Please design the base of a six-axis optical stage, 150 a year. Datum: centre of the underside, x toward the connectors.

It bolts from above to M6 table threads on a 25 mm grid, centred on one. A 125 mm platform hangs over the middle.

Three slides, 60 × 30 mm, lie radially at −60, 60 and 180°, centred at radius 80.5, undersides at z = 8.5. Each has M2.5 threads underneath at ±26.5 along and ±10 across, and holes for 2 mm dowels at ±15 along, +10 across. Parts above them are 60 mm wide; among them is a second slide on each leg.

Three Micro-D sockets face outward at −8, 7 and 22°: flange at radius 109, axis at z = 5, jackposts 2-56, 21.97 apart, body 17.4 wide and 5 deep behind the flange. Six 2.5 mm leads run to them, one from each lower and each upper slide, under a cover with M3 screws at (−32, ±37.5), (42.5, ±25) and radius 97 at −0.5 and 14.5°. Each upper lead comes down at radius 96, on the clockwise side of its leg, and passes under the lower slide.

An M3 screw at radius 66 and −0.5° holds the frame's earth lug. An accessory post needs a seat at −120°, 43 mm wide from radius 94 outwards, with M3 threads 102 mm out and ±10 across, and M2 threads 97.5 and 105.5 mm out and ±17.5 across.

Keep a 45 mm light path. Loads are below 30 N; mass matters.

The loads are small, so flatness, hole positions and mass decide. I mill it from aluminium 6061-T6 plate, 9 mm thick and 225 mm across, which just covers the slides' outer ends at radius 110.5.

Each slide lies in a seat 0.5 mm deep and 30.2 mm wide. Its M2.5 screws come from below, in counterbores that leave 2 mm under the head. Pressed dowels set its direction.

The table holes are at (−50, ±50) and (75, ±50). They lie outside the platform and beside the 60 mm wide parts, so a key reaches them. An 11 mm counterbore, 6 mm deep, sinks the M6 head and leaves 3 mm.

The leads lie in a ring duct from radius 28 to 46 and 6 mm deep, with branches to three bays. The bays are 18 mm wide for the 17.4 mm socket bodies. The rim has a flat at radius 109 for each flange.

Four pockets underneath, 6 mm deep, save mass. The light opening is 50 mm.

CAD program (FreeCAD, mm):

```python
"""Base."""

import FreeCAD as App
import Part
from FreeCAD import Vector
from math import asin, cos, degrees, radians, sin, sqrt, tan

Z = Vector(0, 0, 1)
BASE_D = 225
BASE_T = 9
OPENING = 50
EDGE = 0.5
LEG_ANGLES = (-60, 60, 180)
TABLE_HOLES = [(-50, -50), (-50, 50), (75, -50), (75, 50)]  # table holes M6 on the 25 grid
TABLE_BORE, TABLE_BORE_DEPTH = 11, 6
SEAT_DEPTH, SEAT_FROM, SEAT_W, SEAT_R = 0.5, 48, 30.2, 2.2
MOUNT_ANGLE, MOUNT_FROM, MOUNT_W = -120, 94, 43  # seat for an accessory post
MOUNT_TURN = App.Rotation(Z, MOUNT_ANGLE)
MOUNT_M2 = [MOUNT_TURN.multVec(Vector(x, y, -SEAT_DEPTH)) for x in (97.5, 105.5) for y in (-17.5, 17.5)]
MOUNT_M3 = [MOUNT_TURN.multVec(Vector(102, y, -SEAT_DEPTH)) for y in (-10, 10)]
RIM_HOLES = [(101, -104), (101, -101), (101, -95.5), (103, -137.5), (107.5, -136.5), (73, 98)]  # radius, angle
RECESS_AT, RECESS_ANGLE, RECESS_L, RECESS_W = 99.5, -151, 33, 3
SOCKET_ANGLES = (-8, 22, 7)  # one socket for each leg
DUCT_IN, DUCT_OUT, DUCT_W, DUCT_R, DUCT_DEPTH = 28, 46, 8, 1.5, 6  # wiring duct
BAY_FROM, BAY_W, BAY_R, BAY_DEPTH, RIM_FLAT = 84, 18, 6, 7.5, 109  # room behind a socket
HOLLOWS, HOLLOW_FROM, HOLLOW_TO = [(100, 56), (155, 22)], 53, 92  # angle each way and width: they lighten the base
GROOVE_AT, GROOVE_FROM, GROOVE_R, GROOVE_DEPTH = 96, -25, 10, 3.5  # takes the upper lead under the leg
TONGUE_SCREW_R = 97
COVER_SCREWS = [Vector(x, s * y, 0) for x, y in ((-32, 37.5), (42.5, 25)) for s in (-1, 1)]
COVER_SCREWS += [App.Rotation(Z, (a + SOCKET_ANGLES[2]) / 2).multVec(Vector(TONGUE_SCREW_R, 0, 0)) for a in SOCKET_ANGLES[:2]]
SOCKET_Z = 5
SOCKET_PITCH = 21.97
JACKPOST = 2.18
EARTH_R, EARTH_ROOM, EARTH_W, EARTH_DEPTH = 66, (58, 91), 20, 4.5  # the earth lug lies on a lowered rib
EARTH_ANGLE = (SOCKET_ANGLES[0] + SOCKET_ANGLES[2]) / 2
CLEAR = {1.6: 1.8, 2: 2.4, 2.5: 2.9, 3: 3.4, 6: 6.6}
BORE = {1.6: 3.4, 2.5: 5, 3: 6}
PITCH = {1.6: 0.35, 2: 0.4, JACKPOST: 0.454, 2.5: 0.45, 3: 0.5}
GRIP, THREAD = 2, 4.8  # metal under a sunk head; depth of a blind thread
DOWEL = 2
DOWEL_L = 6
STAGE_HOLES = [(x, y) for x in (-26.5, 26.5) for y in (-10, 10)]
STAGE_DOWELS = [(-15, 10), (15, 10)]
LEAD_W = 3
RADIAL_R = 80.5
RADIAL_Z = BASE_T - SEAT_DEPTH


def polar(r, angle):
    return r * cos(radians(angle)), r * sin(radians(angle))


def turned(shape, angle):
    return shape.rotated(Vector(0, 0, 0), Z, angle)


def flat_face(*edges):
    """A face in XY from its edges in order: two points make a line, three an arc."""
    curves = [(Part.Arc if len(e) == 3 else Part.LineSegment)(*[Vector(*p) for p in e]) for e in edges]
    return Part.Face(Part.Wire([c.toShape() for c in curves]))


def pocket(start, length, width, r, z, depth, angle):
    """A block with rounded corners that runs outwards from radius start and upwards from z."""
    box = Part.makeBox(length, width, depth, Vector(start, -width / 2, z))
    corners = [e for e in box.Edges if e.BoundBox.ZLength > depth / 2]
    return turned(box.makeFillet(r, corners), angle)


def blind(d, depth, point=140):
    """A blind hole below z = 0 with its drill point; under a thread or a reamed seat the core runs two pitches on."""
    pitch = PITCH[d]
    core, floor = (d - pitch) / 2, -depth - 2 * pitch
    tip = core / tan(radians(point / 2))
    hole = Part.makeCylinder(d / 2, depth, Vector(0, 0, -depth))
    drill = Part.makeCylinder(core, -floor, Vector(0, 0, floor))
    cone = Part.makeCone(0, core, tip, Vector(0, 0, floor - tip))
    return hole.multiFuse([drill, cone]).removeSplitter()


def base_blank():
    blank = Part.makeCylinder(BASE_D / 2, BASE_T)
    flat = Part.makeBox(BASE_T, BASE_D, BASE_T, Vector(RIM_FLAT, -BASE_D / 2, 0))
    for a in SOCKET_ANGLES:
        blank = blank.cut(turned(flat, a))
    return blank.cut(Part.makeCylinder(OPENING / 2, BASE_T)).removeSplitter()


def duct_outline():
    """The outer edge of the duct: a circle with a round-ended branch to each socket, filleted where they meet."""
    w = DUCT_W / 2
    r, y = DUCT_OUT + DUCT_R, w + DUCT_R  # centre of a fillet
    x = sqrt(r**2 - y**2)
    dx, dy = polar(DUCT_R, 225 + degrees(asin(y / r)) / 2)
    end = BAY_FROM + DUCT_W
    touch = (x * DUCT_OUT / r, y * DUCT_OUT / r)
    half = [touch, (x + dx, y + dy), (x, w), (end - w, w)]
    points = [(px, -py) for px, py in half] + [(end, 0)] + half[::-1]
    angles = sorted(SOCKET_ANGLES)
    branches = [[App.Rotation(Z, a).multVec(Vector(px, py, 0)) for px, py in points] for a in angles]
    edges = []
    for i, p in enumerate(branches):
        following = angles[i + 1] if i + 1 < len(angles) else angles[0] + 360
        start = branches[(i + 1) % len(branches)][0]
        edges += [p[0:3], p[2:4], p[3:6], p[5:7], p[6:9]]
        edges.append((p[8], polar(DUCT_OUT, (angles[i] + following) / 2), start))
    return flat_face(*edges)


def groove_outline():
    w = LEAD_W / 2
    x, y, end = GROOVE_AT - GROOVE_R, -GROOVE_R, DUCT_OUT - LEAD_W  # x, y: centre of the bend
    outer, inner = GROOVE_R + w, GROOVE_R - w
    ox, oy = polar(outer, 45)
    ix, iy = polar(inner, 45)
    return flat_face(
        ((x + outer, GROOVE_FROM), (x + outer, y)),
        ((x + outer, y), (x + ox, y + oy), (x, w)),
        ((x, w), (end, w)),
        ((end, w), (end - w, 0), (end, -w)),
        ((end, -w), (x, -w)),
        ((x, -w), (x + ix, y + iy), (x + inner, y)),
        ((x + inner, y), (x + inner, GROOVE_FROM)),
        ((x + inner, GROOVE_FROM), (GROOVE_AT, GROOVE_FROM - w), (x + outer, GROOVE_FROM)),
    )


def recess_outline():
    w, h = RECESS_W / 2, (RECESS_L - RECESS_W) / 2
    left, right = RECESS_AT - w, RECESS_AT + w
    return flat_face(
        ((right, -h), (right, h)),
        ((right, h), (RECESS_AT, h + w), (left, h)),
        ((left, h), (left, -h)),
        ((left, -h), (RECESS_AT, -h - w), (right, -h)),
    )


top = Vector(0, 0, BASE_T)
m2, m3, unc, seat = blind(2, THREAD), blind(3, THREAD), blind(JACKPOST, THREAD), blind(DOWEL, DOWEL_L / 2)

base = base_blank()
base = base.makeChamfer(EDGE, [e for e in base.Edges if e.BoundBox.ZLength < EDGE])

# seats and recess
seats = [(a, SEAT_FROM, SEAT_W) for a in LEG_ANGLES] + [(MOUNT_ANGLE, MOUNT_FROM, MOUNT_W)]
for angle, start, width in seats:
    base = base.cut(pocket(start, BASE_D / 2, width, SEAT_R, RADIAL_Z, SEAT_DEPTH, angle))
recess = recess_outline().extrude(Vector(0, 0, -SEAT_DEPTH)).translated(top)
base = base.cut(turned(recess, RECESS_ANGLE))

# wiring duct, bays and earth room
duct = duct_outline().extrude(Vector(0, 0, -DUCT_DEPTH)).translated(top)
base = base.cut(duct.cut(Part.makeCylinder(DUCT_IN, BASE_T)))
for a in SOCKET_ANGLES:
    base = base.cut(pocket(BAY_FROM, BASE_D / 2, BAY_W, BAY_R, BASE_T - BAY_DEPTH, BAY_DEPTH, a))
earth_l = EARTH_ROOM[1] - EARTH_ROOM[0]
base = base.cut(pocket(EARTH_ROOM[0], earth_l, EARTH_W, BAY_R, BASE_T - EARTH_DEPTH, EARTH_DEPTH, EARTH_ANGLE))

# hollows from below
for angle, width in HOLLOWS:
    for s in (-1, 1):
        base = base.cut(pocket(HOLLOW_FROM, HOLLOW_TO - HOLLOW_FROM, width, BAY_R, 0, DUCT_DEPTH, s * angle))
base = base.cut(Part.makeCylinder(3 / 2, BASE_T, Vector(*polar(EARTH_R, EARTH_ANGLE))))

# grooves, screws and dowels of the legs
groove = groove_outline().extrude(Vector(0, 0, -GROOVE_DEPTH)).translated(top)
for angle in LEG_ANGLES:
    base = base.cut(turned(groove, angle))
    for x, y in STAGE_HOLES:
        at = Vector(RADIAL_R + x, y, 0)
        base = base.cut(turned(Part.makeCylinder(CLEAR[2.5] / 2, BASE_T, at), angle))
        base = base.cut(turned(Part.makeCylinder(BORE[2.5] / 2, RADIAL_Z - GRIP, at), angle))
    for x, y in STAGE_DOWELS:
        base = base.cut(turned(seat.translated(Vector(RADIAL_R + x, y, RADIAL_Z)), angle))

# holes from the top
for x, y in TABLE_HOLES:
    base = base.cut(Part.makeCylinder(CLEAR[6] / 2, BASE_T, Vector(x, y, 0)))
    base = base.cut(Part.makeCylinder(TABLE_BORE / 2, TABLE_BORE_DEPTH, Vector(x, y, BASE_T - TABLE_BORE_DEPTH)))
for p in COVER_SCREWS + MOUNT_M3:
    base = base.cut(m3.translated(p + top))
for p in [Vector(*polar(*hole)) for hole in RIM_HOLES] + MOUNT_M2:
    base = base.cut(m2.translated(p + top))

# jackposts of the sockets
jackpost = unc.rotated(Vector(0, 0, 0), Vector(0, 1, 0), 90)
for a in SOCKET_ANGLES:
    for s in (-1, 1):
        base = base.cut(turned(jackpost.translated(Vector(RIM_FLAT, s * SOCKET_PITCH / 2, SOCKET_Z)), a))

result = base.removeSplitter()
Part.show(result)
```
